Drive wheels on an indoor delivery robot need a running surface that grips smooth floors and 1:12 ramps, and never needs air.

- It sits on an aluminium rim, 146 across and 45 wide. The rim has two grooves round it, 4 wide and 1.5 deep, their middles 6 to each side of the rim's middle.
- Rolling diameter 170. Odometry depends on it.
- Load per wheel 190 N, three times that on bumps.
- Peak drive torque 12 N m; the wheel also scrubs sideways when the robot turns on the spot.
- It crosses 10 mm sills.
- 400 a year; rim and tyre may be replaced together.

Grip and a steady diameter matter most here, so the tyre is solid natural rubber, 12 mm thick. An air tyre would change its rolling diameter with pressure and spoil the odometry.

It is vulcanised straight onto the blasted and primed rim. Peak torque puts 12 / 0.073 = 164 N on a bond of about 20,600 mm2, under 0.01 MPa. The rubber also fills the rim's two grooves, so the tyre can't creep sideways while the robot turns on the spot, even if the bond lets go at an edge.

The tyre is as wide as the rim, 45 mm. Its edges are rounded to R7, which leaves 31 mm of flat tread and no sharp lip to catch on sills. The mould parts on the middle of the tread, so each half draws off sideways.

CAD program (CadQuery, mm):

```python
"""Tyre. Vulcanised on the hub, and keyed in its grooves."""

import cadquery as cq

WHEEL_D = 170
TYRE_WIDTH = 45
HUB_D = 146
TYRE_KEY, TYRE_KEYS_Z = (4, 1.5), (-6, 6)  # width and depth of the grooves that the rubber fills


tyre = (
    cq.Workplane("XY")
    .circle(WHEEL_D / 2)
    .extrude(TYRE_WIDTH / 2, both=True)
    .edges("%CIRCLE")
    .fillet(7)
    .cut(cq.Workplane("XY").circle(HUB_D / 2).extrude(TYRE_WIDTH / 2, both=True))
)

for z in TYRE_KEYS_Z:
    key = (
        cq.Workplane("XY", origin=(0, 0, z))
        .circle(HUB_D / 2)
        .circle(HUB_D / 2 - TYRE_KEY[1])
        .extrude(TYRE_KEY[0] / 2, both=True)
    )
    tyre = tyre.union(key)

result = tyre
```
